- Supports a plastic spray tank above a rubber track; the tank's liquid loads it with 1,600 N.
- Datum: the centre of the tank's floor.
- Tank: floor 320 × 1,160 mm, which may vary by 1% and swells in the sun. It may overhang at the ends.
- A sump, 70 mm across by 200 mm along, hangs 45 mm below the floor, centred 100 mm to one side. Its corners have a radius of 12 mm, and it meets the floor in a 4 mm blend. A separate ring below locates it, with 6 mm of play a side across and 3 mm along.
- Two 40 mm square bearers cross underneath, 355 mm to one end and 420 mm to the other.
- Two straps, 280 mm either side of the centre, pass around tank and part together.
- Rain and spilt chemicals. 1,000 a year, two per machine.

A soft plastic floor needs support over its whole width, and the tank must not creep sideways. A shallow channel gives both. It is laser cut and folded from 1.9 mm S235, then welded to the bearers and painted against rain and spilt chemicals.

It is 330 mm wide inside, 5 mm a side for a tank that varies and swells. At 1,040 mm long it reaches past both bearers and both straps, and the tank overhangs by 60 mm at each end.

The 30 mm lips make the sheet a beam. Between bearers 775 mm apart the load bends it with about 100 N·m, and the lips' edges see about 100 MPa. That is fine at rest but thin for hard jolts, where the tank's own stiffness has to help.

The sump's window is 90 × 214 mm, 4 mm larger all round than the ring's play needs, so the moulded blend never rides on a steel edge. Two 12 mm holes near the ends drain rain.

CAD program (CadQuery, mm):

```python
"""Tank tray. Its underside lies at z = 0, so the brief's datum, the tank's floor, is at z = 1.9."""

import cadquery as cq

T2 = 1.9
BEND = 2.5
SIDES = (-1, 1)
TANK_W = 320
SUMP = (70, 200)
SUMP_X = 100
SUMP_R = 12
SUMP_BLEND = 4
TRAY_L, TRAY_LIP = 1040, 30
TRAY_PLAY, SUMP_PLAY = 5, (6, 3)  # a side, for a moulding that strays by 1% and swells in the sun; round the sump across and along


def channel(inside, height, length, t):
    """A U along y: its back from z = 0 to t, its legs up to height."""
    outer = (
        cq.Workplane("XY")
        .box(inside + 2 * t, length, height, centered=(True, True, False))
        .faces("<Z").edges("|Y").fillet(BEND + t)
    )
    inner = (
        cq.Workplane("XY", origin=(0, 0, t))
        .box(inside, length, height, centered=(True, True, False))
        .faces("<Z").edges("|Y").fillet(BEND)
    )
    return outer.cut(inner)


def sump_window(x, more=0):
    width, length = [size + 2 * (play + more) for size, play in zip(SUMP, SUMP_PLAY)]
    return (
        cq.Workplane("XY", origin=(x, 0, -1))
        .rect(width, length)
        .extrude(T2 + 2)
        .edges("|Z").fillet(SUMP_R + more)
    )


tray = channel(TANK_W + 2 * TRAY_PLAY, TRAY_LIP, TRAY_L, T2)

# rain drains
drains = (
    cq.Workplane("XY", origin=(0, 0, -1))
    .pushPoints([(0, s * (TRAY_L / 2 - 60)) for s in SIDES])
    .circle(12 / 2)
    .extrude(T2 + 2)
)

result = tray.cut(drains).cut(sump_window(SUMP_X, SUMP_BLEND))
```
